- Needed: 480,000 a year, two for each stator tooth, one on either side. One shape should do for both sides.
- Job: insulate the coil from the laminated core along the slot.
- Core: 56 mm long. In section, with x from the motor's axis and y from the tooth's middle, the tooth's side is at y = 3.75. The yoke's face is at x = 39 as far as y = 9.25, and from there the iron falls back to (39.48, 10.58) at the slot's middle. The shoe's flank leaves the tooth at x = 27.15, running out at 45° to (25.5, 5.4).
- The slot's middle line lies at 15° to the tooth. A neighbouring liner fills the other half.
- The 1.2 mm wire is wound straight onto it, and the outermost turn beside the yoke has its middle at y = 8.38. The winding runs on a 200 V drive and is insulated for 250 V r.m.s., which asks for 2.5 mm along the surface from wire to iron.
- Dipped in varnish and baked afterwards.

Film takes the least room from the copper, so the liner is a class F laminate on a PET core, 0.25 mm thick, formed hot over a bar. It follows three faces: yoke, tooth and shoe.

The distance from wire to iron sets its edges. It is 61 mm long, 2.5 mm past the core at each end, and with the film's own thickness that makes 2.75 mm. On the shoe its tail is 3 mm long and overhangs the 2.3 mm flank. On the yoke it reaches y = 10.1, about 0.3 mm short of the slot's middle, so it does not meet its neighbour. From the outermost turn it is 1.73 mm along the film to that edge, 0.65 mm across its slanting cut and 0.25 mm back to the iron: 2.6 mm in all, before the varnish. That rests on the yoke falling back from y = 9.25; against a flat yoke it would be 2.4 mm, which is too little.

The yoke leg stands at 90° to the tooth and the shoe leg at 45°, so a straight pull would leave one leg with no draft. The forming bar leans by 22.5°, which gives both legs 22.5°. The section is the same from end to end, so a liner turned end for end fits the tooth's other side.

The part in build123d (millimetres):

```python
"""Slot liner. Lines the yoke, one side of the tooth and the shoe; z = 0 is the middle of the core."""

import math
from build123d import *

STACK = 56
TOOTH_W, YOKE_AT = 7.5, 39
SHOE_W, SHOE_TIP = 10.8, 25.5
SHOE_ROOT = SHOE_TIP + (SHOE_W - TOOTH_W) / 2
LINER_T, LINER_OVER, LINER_REACH, LINER_TAIL = 0.25, 2.5, 9.5, 3
LINER_LEAN = 22.5  # it is formed and trimmed at this angle to the tooth


def slope(angle):
    return math.tan(math.radians(angle))


def liner_face(t):
    """The line of the liner's section, t away from the iron."""
    wall, knee, lean = TOOTH_W / 2 + t, SHOE_ROOT + t * slope(22.5), (LINER_TAIL - t * slope(22.5)) / math.sqrt(2)
    return [(YOKE_AT - t, LINER_REACH + t / slope(LINER_LEAN)), (YOKE_AT - t, wall), (knee, wall), (knee - lean, wall + lean)]


outer, inner = liner_face(0), liner_face(LINER_T)
with BuildPart() as liner:
    with BuildSketch():
        with BuildLine():
            FilletPolyline(*outer, radius=2 * LINER_T)
            FilletPolyline(*inner, radius=LINER_T)
            Line(outer[0], inner[0])
            Line(outer[-1], inner[-1])
        make_face()
    extrude(amount=STACK / 2 + LINER_OVER, both=True)

result = liner.part
```
